We need the crosswise members of a small driverless cart's welded frame: five a cart, 300 a year, preferably all one part. Each joins two side rails, 30 mm high, whose inner faces are 477 mm apart. Top and underside are level with the rails.

Measured from the middle of the length, both ways:
- M6 screws from above at 160 mm (deck).
- M6 screws from below at 66 mm (sensors) and 148.5 mm (suspension springs).
- A push-in cable clip for a 6.5 mm hole, from below, at 215 mm.

Not every position is used on every member. Worst load: 1,000 N upward at each of the two spring points. Two other members carry a welded suspension fork on each side instead, from 129 to 209 mm, which bends them by up to 60 N m. The frame is coated after welding, and lives indoors among dust.

The member is a beam with loads 90 mm from each end: 1,000 x 90 = 90 N m, more than the forks' 60. Square tube of 30 x 30 x 3 mm in S235 matches the rails' height. At a spring hole it keeps a section modulus of about 1.95 cm³, so the stress is about 46 MPa, well under 235.

The tube is sawn square to 477 mm and butts against the rails. A 3 mm wall is too thin for a lasting M6 thread, so I drill 9 mm holes for rivet nuts: two in the top wall at 160 mm, four in the bottom at 66 and 148.5 mm. Two 6.5 mm holes at 215 mm take the clip. Every hole goes through one wall only.

All five get the same drilling. Most holes stay empty, but there is one part to saw and stock. The open holes also vent the tube while its ends are welded shut.

The model, in CadQuery:

```python
"""Cross member."""

import cadquery as cq

WIDTH = 540
SKIN = 1.5
SIDE = WIDTH / 2
INSIDE = SIDE - SKIN
TUBE, TUBE_WALL, TUBE_R = 30, 3, 4
DECK_SCREW_Y = 160
RIVET_HOLE = 9
CLIP_Y = 215
CLIP_HOLE = 6.5
HANGER_SCREW_Y = 66
GEAR_FACE = 128
SWING_IN = GEAR_FACE + 7
SWING_T = 27
SWING_W = SWING_IN + SWING_T / 2


def bore(d, depth, at):
    """Round cutters from the middle of the tube, up or down."""
    return cq.Workplane("XY").pushPoints(at).circle(d / 2).extrude(depth)


def box_tube(w, h, wall, r, length):
    """Hollow section along x."""
    outer = cq.Workplane("YZ").rect(w, h).extrude(length / 2, both=True).edges("|X").fillet(r)
    inner = (
        cq.Workplane("YZ")
        .rect(w - 2 * wall, h - 2 * wall)
        .extrude(length / 2, both=True)
        .edges("|X")
        .fillet(r - wall)
    )
    return outer.cut(inner)


result = (
    box_tube(TUBE, TUBE, TUBE_WALL, TUBE_R, 2 * (INSIDE - TUBE))
    .cut(bore(RIVET_HOLE, TUBE, [(s * DECK_SCREW_Y, 0) for s in (1, -1)]))
    .cut(bore(RIVET_HOLE, -TUBE, [(s * y, 0) for y in (HANGER_SCREW_Y, SWING_W) for s in (1, -1)]))
    .cut(bore(CLIP_HOLE, -TUBE, [(s * CLIP_Y, 0) for s in (1, -1)]))
)
```
